Please design the right half of the guide robot's body, the visible shell between head and wheels. It should look like furniture. Datum: x from the middle seam (right negative), y rearward from the axle, z from the floor.

- Left half: four 4 mm dowels at (y, z) 263.5, 807; 202, 624; 102, 274; −129, 105.5. Three cleats cross the seam, each on an M3 countersunk screw.
- Frame brackets: 15.6 mm pegs at y ±22, z 358 and 543. The lower pair ends at x −133 (front) and −122 (back), the upper pair at −176 and −170.
- Head ring: axis through (0, 84, 667), leaning 30° forward; seat 100 up it; spigot radius 174; M3 fixings on radius 183 at 95° and 200°, counted from +x by way of the back.
- Front panel: about 296 wide at its top corners (z 690), narrowing to a round end at z 119.
- Rear hatch: 176 wide at z 296, 208 at z 578.
- Wheel bridge: drum about the axle (z 180), waist radius 111 at the seam, growing in an arc to 141 at x −149.
- Stop button collar at (−45, 233, 852): nut 31 across corners, M3 screws 28 each side.

Heated rooms, seasonal humidity. 30 a year.

Furniture looks on a double curve call for solid wood. I rout the half from a glued cherry block, inside first and then outside, to a wall of 10 to 11 mm.

Humidity sets the clearances. I allow 0.55 % of movement across the grain, which is 0.8 mm at the panel's widest edge, 148 mm from the seam. The panel's rebate therefore has 1.2 mm of room, above a ledge 7 mm wide at the sides, which runs out to almost nothing at the panel's round end. The ring's bore has a radius of 176.5 mm, 2.5 mm clear of the spigot.

The bracket pegs go into 15.9 mm pockets, which leaves a thin glue line. The hatch opening is 5 mm smaller all round than the hatch, so that the hatch laps it. Below, the wood stands 1.5 mm off the bridge.

Threads in cherry would strip, so ring and collar screws get 4.1 mm holes for inserts set in epoxy. A 34 mm hole clears the stop button's nut. The cleat screws are countersunk just below the surface.

The model, in FreeCAD:

```python
"""Right body."""

import math
import FreeCAD as App
import Part
from FreeCAD import Vector


def polar(radius, degrees):
    return radius * math.cos(math.radians(degrees)), radius * math.sin(math.radians(degrees))


WHEEL_R = 180
AXLE_Z = WHEEL_R
HEAD_CENTRE = (0, 84, 667)  # centre of the dome's sphere, where pan and tilt cross
HEAD_LEAN = 30
SEAM = 0.4
CLEAR = {2: 2.4, 2.5: 2.9, 3: 3.4, 4: 4.5, 5: 5.5, 6: 6.6}
INSERT = {3: 4, 4: 6}  # length of the threaded inserts, here set in epoxy
RING_R = 194
RING_SEAT = 100
RING_BORE_R = 176.5
RING_SCREW_R = 183
RING_STUD_ANGLES = (-20, 200)
RING_SCREW_ANGLES = (85, 95)
RING_STUDS, RING_SCREWS = ([polar(RING_SCREW_R, a) for a in angles] for angles in (RING_STUD_ANGLES, RING_SCREW_ANGLES))
INSERT_HOLE = 4.1
HEAD = App.Placement(Vector(*HEAD_CENTRE), App.Rotation(Vector(1, 0, 0), HEAD_LEAN))


def ring_row(radius, height):
    front, back = (HEAD.multVec(Vector(0, y, height)) for y in (-radius, radius))
    return (front.y, front.z, back.y, back.z, radius, 0.5, 2, 2)


SKIN = (
    ring_row(RING_R, RING_SEAT),
    (-136, 648, 240, 865, 218, 0.48, 2, 2.3),
    (-146, 620, 288, 828, 262, 0.77, 2, 2.6),
    (-176, 560, 242, 722, 207, 0.56, 2, 2.3),
    (-203, 485, 185, 560, 176, 0.41, 2.1, 2.2),
    (-208, 395, 142, 430, 152, 0.36, 2.2, 2.2),
    (-208, 295, 116, 320, 138, 0.36, 2.3, 2.3),
    (-208, 195, 102, 240, 124, 0.37, 2.3, 2.3),
    (-170, 118, 76, 195, 108, 0.39, 2.2, 2.2),
    (-90, 71, 52, 172, 74, 0.46, 2, 2),
    (-30, 98, 35, 165, 35, 0.5, 2, 2),
)
ROOM = (
    ring_row(168, 94),
    (-127, 654, 235, 856, 203, 0.43, 2, 2.3),
    (-133, 623, 275, 826, 253, 0.79, 2, 2.6),
    (-164, 561, 235, 731, 197, 0.56, 2, 2.3),
    (-192, 486, 173, 557, 165, 0.40, 2.1, 2.2),
    (-198, 398, 131, 430, 142, 0.35, 2.2, 2.2),
    (-198, 296, 106, 320, 128, 0.35, 2.3, 2.3),
    (-198, 196, 91, 240, 114, 0.36, 2.3, 2.3),
    (-159, 124, 65, 195, 98, 0.39, 2.2, 2.2),
    (-93, 86, 42, 171, 67, 0.46, 2, 2),
    (-20, 98, 25, 165, 25, 0.5, 2, 2),
)
PANEL_EDGE = ((0, 119), (55, 152), (95, 290), (155, 725))  # x, z, joined by tangent arcs
PANEL_GAP, LEDGE, LEDGE_ROUND = 1.2, 7, 2  # the panel's sides lie in a rebate, where the wood has room to move
LEDGE_LINE = ((-147, 110), (-158.5, 134), (-172.5, 166), (-178.5, 200), (-177.5, 270), (-176.5, 340), (-171, 420), (-159.5, 485), (-139.5, 540), (-111.5, 600),
              (-92.5, 645), (-83, 672), (-70, 690), (-52, 708))  # y, z
HATCH_EDGE, HATCH_CORNER = ((88, 296), (104, 578)), 28  # x, z
HATCH_LAP = 5
DOWELS, DOWEL_D, DOWEL_LENGTH = ((263.5, 807), (202, 624), (102, 274), (-129, 105.5)), 4, 20  # y, z
PEG_Y = (-22, 22)
PEG_ENDS = ((133, 122), (176, 170))
POCKET_D = 15.875
POCKET_DEPTH = 12
CLEATS = {"Shoulder cleat": (29, 184), "Waist cleat": (72, 187), "Nose cleat": (94, -12)}
CLEAT = (46, 16, 20)
CLEAT_SUNK = 0.15
COUNTERSINK = 6.8
STOP_AT, STOP_LEAN, STOP_HOLE, STOP_WALL = (-45, 233, 852), (-9, -4, 0), 34, 20  # the stop button stands on top of the shoulder, behind the head
COLLAR_SCREWS = ((28, 0), (-28, 0))
BRIDGE_WAIST_R, BRIDGE_END_R, BRIDGE_GAP = 111, 141, 1.5
FAIRING_IN = 149
BRACKET_Z = (358, 543)
STOP_SEAT = App.Placement(
    Vector(*STOP_AT),
    App.Rotation(Vector(1, 0, 0), STOP_LEAN[0]) * App.Rotation(Vector(0, 1, 0), STOP_LEAN[1]) * App.Rotation(Vector(0, 0, 1), STOP_LEAN[2]))


def hole(frame, x, y, z, radius, depth, above=0):
    """A round hole that goes down from a point of the frame, and up through what lies above it."""
    return Part.makeCylinder(radius, depth + above, frame.multVec(Vector(x, y, z + above)), frame.Rotation.multVec(Vector(0, 0, -1)))


def countersunk_hole(depth, sunk=0):
    """The hole for an ISO 10642 M3."""
    r, rim = CLEAR[3] / 2, COUNTERSINK / 2 + sunk
    section = ((0, -depth), (r, -depth), (r, r - rim), (rim, 0), (rim, 1), (0, 1), (0, -depth))
    face = Part.Face(Part.makePolygon([Vector(x, 0, z) for x, z in section]))
    return face.revolve(Vector(0, 0, 0), Vector(0, 0, 1), 360)


def blend(rows, count=34):
    """Sections along the cubic B-spline that the control sections span, closer together at the shoulder."""
    spans = len(rows) - 3
    knots = [0, 0, 0, *range(spans + 1), spans, spans, spans]
    sections = []
    for i in range(count):
        t = spans * (i / (count - 1)) ** 1.2
        k = min(int(t), spans - 1)
        points = list(rows[k:k + 4])
        for level in (1, 2, 3):
            for j in range(3, level - 1, -1):
                f = (t - knots[k + j]) / (knots[k + j + 4 - level] - knots[k + j])
                points[j] = [a + (b - a) * f for a, b in zip(points[j - 1], points[j])]
        sections.append(points[3])
    return sections


def on_section(row, degrees):
    """A point of one section, so many degrees round from the front toward +x."""
    front_y, front_z, back_y, back_z, half, widest, full_front, full_back = row
    ahead, aside = polar(1, degrees)
    power = full_front if ahead > 0 else full_back
    reach = (abs(ahead) ** power + abs(aside) ** power) ** (-1 / power)
    f = widest - reach * ahead * (widest if ahead > 0 else 1 - widest)
    return Vector(half * reach * aside, front_y + (back_y - front_y) * f, front_z + (back_z - front_z) * f)


def inward(sections, k, degrees):
    """The way into the body, square to its surface."""
    above, below = sections[max(k - 1, 0)], sections[min(k + 1, len(sections) - 1)]
    across = on_section(sections[k], degrees + 1) - on_section(sections[k], degrees - 1)
    way = across.cross(on_section(below, degrees) - on_section(above, degrees))
    way.normalize()
    return way


def on_skin(percent, degrees):
    """A place on the outside of the wood, square to it."""
    sections = blend(SKIN, 100)
    normal = inward(sections, percent, degrees) * -1
    return App.Placement(on_section(sections[percent], degrees), App.Rotation(Vector(0, 0, 1), normal))


CLEAT_SCREWS = {name: on_skin(*place) * App.Placement(Vector(0, 0, -CLEAT_SUNK), App.Rotation()) for name, place in CLEATS.items()}


def spline(points, first_way, last_way):
    """The cubic spline through points one knot apart, with the derivatives at its ends."""
    n = len(points) - 1
    poles = [points[0], points[0] + first_way * (1 / 3), *points[1:-1], points[-1] - last_way * (1 / 3), points[-1]]
    for _ in range(40):  # each round brings the poles several times closer
        for i in range(2, n + 1):
            before = 1 / 4 if i == 2 else 1 / 6
            after = 1 / 4 if i == n else 1 / 6
            poles[i] = (points[i - 1] - poles[i - 1] * before - poles[i + 1] * after) * (1 / (1 - before - after))
    curve = Part.BSplineCurve()
    curve.buildFromPolesMultsKnots(poles, [4] + [1] * (n - 1) + [4], [float(k) for k in range(n + 1)], False, 3)
    return curve.toShape()


def section(row, start, stop, steps=24):
    fine = [on_section(row, start + (stop - start) * k / 360) for k in range(361)]
    run = [0]
    for a, b in zip(fine, fine[1:]):
        run.append(run[-1] + (b - a).Length)
    points = [fine[0]]
    i = 0
    for k in range(1, steps):
        s = run[-1] * k / steps
        while run[i + 1] <= s:
            i += 1
        points.append(fine[i] + (fine[i + 1] - fine[i]) * ((s - run[i]) / (run[i + 1] - run[i])))
    points.append(fine[-1])
    ways = []
    for a in (start, stop):
        way = on_section(row, a + 0.1) - on_section(row, a - 0.1)
        way.normalize()
        ways.append(way * (run[-1] / steps))
    return Part.Wire([spline(points, *ways), Part.makeLine(points[-1], points[0])])


def hull(rows, start, stop):
    """The solid inside the body's surface, between two angles round it."""
    return Part.makeLoft([section(row, start, stop) for row in blend(rows)], True, False, False, 8)


def panel_outline(gap=0):
    """The front panel seen from ahead."""
    def outward(way):
        return Vector(0, 1, 0).cross(way) * gap

    here, way = Vector(PANEL_EDGE[0][0], 0, PANEL_EDGE[0][1]), Vector(1, 0, 0)
    bottom = here + outward(way)
    side = []
    for x, z in PANEL_EDGE[1:]:
        there = Vector(x, 0, z)
        chord = there - here
        half_length = chord.Length / 2
        chord.normalize()
        along = way.dot(chord)
        middle = (here + there) * 0.5 + (way - chord * along) * (half_length / (1 + along))
        way = chord * (2 * along) - way
        side += [middle + outward(chord), there + outward(way)]
        here = there
    side = side[1:]  # the lowest arc runs across the middle
    points = [Vector(-p.x, 0, p.z) for p in reversed(side)] + [bottom] + side
    edges = [Part.Arc(*points[k:k + 3]).toShape() for k in range(0, len(points) - 2, 2)]
    return Part.Face(Part.Wire(edges + [Part.makeLine(points[-1], points[0])]))


def hatch_opening(gap, depth):
    """The hatch's outline, grown by the gap and extruded toward the back."""
    (low_x, low_z), (high_x, high_z) = HATCH_EDGE
    slope = (high_x - low_x) / (high_z - low_z)
    aside = gap * math.hypot(1, slope)
    bottom, top = low_z - gap, high_z + gap
    bottom_x, top_x = (low_x + slope * (z - low_z) + aside for z in (bottom, top))
    corners = ((-bottom_x, bottom), (bottom_x, bottom), (top_x, top), (-top_x, top), (-bottom_x, bottom))
    block = Part.Face(Part.makePolygon([Vector(x, 0, z) for x, z in corners])).extrude(Vector(0, depth, 0))
    return block.makeFillet(HATCH_CORNER + gap, [e for e in block.Edges if e.BoundBox.YLength > depth / 2])


BRIDGE_ARC = ((FAIRING_IN - SEAM) ** 2 / (BRIDGE_END_R - BRIDGE_WAIST_R) + BRIDGE_END_R - BRIDGE_WAIST_R) / 2


def bridge_radius(x, grown=0):
    return BRIDGE_WAIST_R + BRIDGE_ARC - math.sqrt((BRIDGE_ARC - grown) ** 2 - x * x)


def bridge_drum(start, stop, grown=0):
    """The waisted drum about the axle."""
    ends = [Vector(x, bridge_radius(x, grown), 0) for x in (start, (start + stop) / 2, stop)]
    sides = Part.makePolygon([ends[2], Vector(stop, 0, 0), Vector(start, 0, 0), ends[0]])
    profile = Part.Face(Part.Wire([Part.Arc(*ends).toShape()] + sides.Edges))
    drum = profile.revolve(Vector(0, 0, 0), Vector(1, 0, 0), 360)
    drum.Placement = App.Placement(Vector(0, 0, AXLE_Z), App.Rotation(Vector(1, 0, 0), -70))
    return drum


def ledge_line(x):
    """The floor of the panel's rebate, seen from the side."""
    floor = Part.BSplineCurve()
    floor.interpolate([Vector(x, y, z) for y, z in LEDGE_LINE])
    return floor.toShape()


def carved_body():
    sides = Part.makePolygon([Vector(-5, y, z) for y, z in (LEDGE_LINE[-1], (-250, LEDGE_LINE[-1][1]), (-250, LEDGE_LINE[0][1]), LEDGE_LINE[0])])
    rebate = Part.Face(Part.Wire([ledge_line(-5)] + sides.Edges)).extrude(Vector(200, 0, 0))
    rebate = rebate.common(panel_outline(PANEL_GAP).extrude(Vector(0, -240, 0)))
    # the edges between the floor and the curved sides
    rebate = rebate.makeFillet(LEDGE_ROUND, [e for e in rebate.Edges if e.BoundBox.ZLength > 10 and e.BoundBox.XMax > 0 and e.BoundBox.YMin > -230])

    bore = Part.makeCylinder(RING_BORE_R, 40)
    bore.Placement = HEAD * App.Placement(Vector(0, 0, RING_SEAT - 20), App.Rotation(Vector(0, 0, 1), 180))

    half = hull(SKIN, 0, 180)
    half = half.cut(hull(ROOM, -25, 205))
    half = half.cut(bore)
    half = half.cut(panel_outline(PANEL_GAP).extrude(Vector(0, -200, 0)).translated(Vector(-LEDGE, -40, 0)))
    half = half.cut(rebate)
    half = half.cut(hatch_opening(-HATCH_LAP, 200).translated(Vector(0, 40, 0)))
    return half.cut(bridge_drum(-10, 170, BRIDGE_GAP))


def make_left_body():
    half = carved_body()
    for ends, z in zip(PEG_ENDS, BRACKET_Z):
        for x, y in zip(ends, PEG_Y):
            half = half.cut(Part.makeCylinder(POCKET_D / 2, POCKET_DEPTH, Vector(x, y, z), Vector(-1, 0, 0)))
    for x, y in RING_STUDS + RING_SCREWS:
        if x > 0:
            half = half.cut(hole(HEAD, x, y, RING_SEAT, INSERT_HOLE / 2, INSERT[3] + 1))
    for y, z in DOWELS:
        half = half.cut(Part.makeCylinder(DOWEL_D / 2 + 0.05, DOWEL_LENGTH / 2 + 1, Vector(0, y, z), Vector(1, 0, 0)))
    return half


half = make_left_body().mirror(Vector(0, 0, 0), Vector(1, 0, 0))
half = half.cut(hole(STOP_SEAT, 0, 0, 0, STOP_HOLE / 2, STOP_WALL, above=10))
for x, y in COLLAR_SCREWS:
    half = half.cut(hole(STOP_SEAT, x, y, 0, INSERT_HOLE / 2, INSERT[3] + 2, above=10))
for place in CLEAT_SCREWS.values():
    screw = countersunk_hole(CLEAT[2])
    screw.Placement = place
    half = half.cut(screw)

result = half.removeSplitter()
Part.show(result)
```
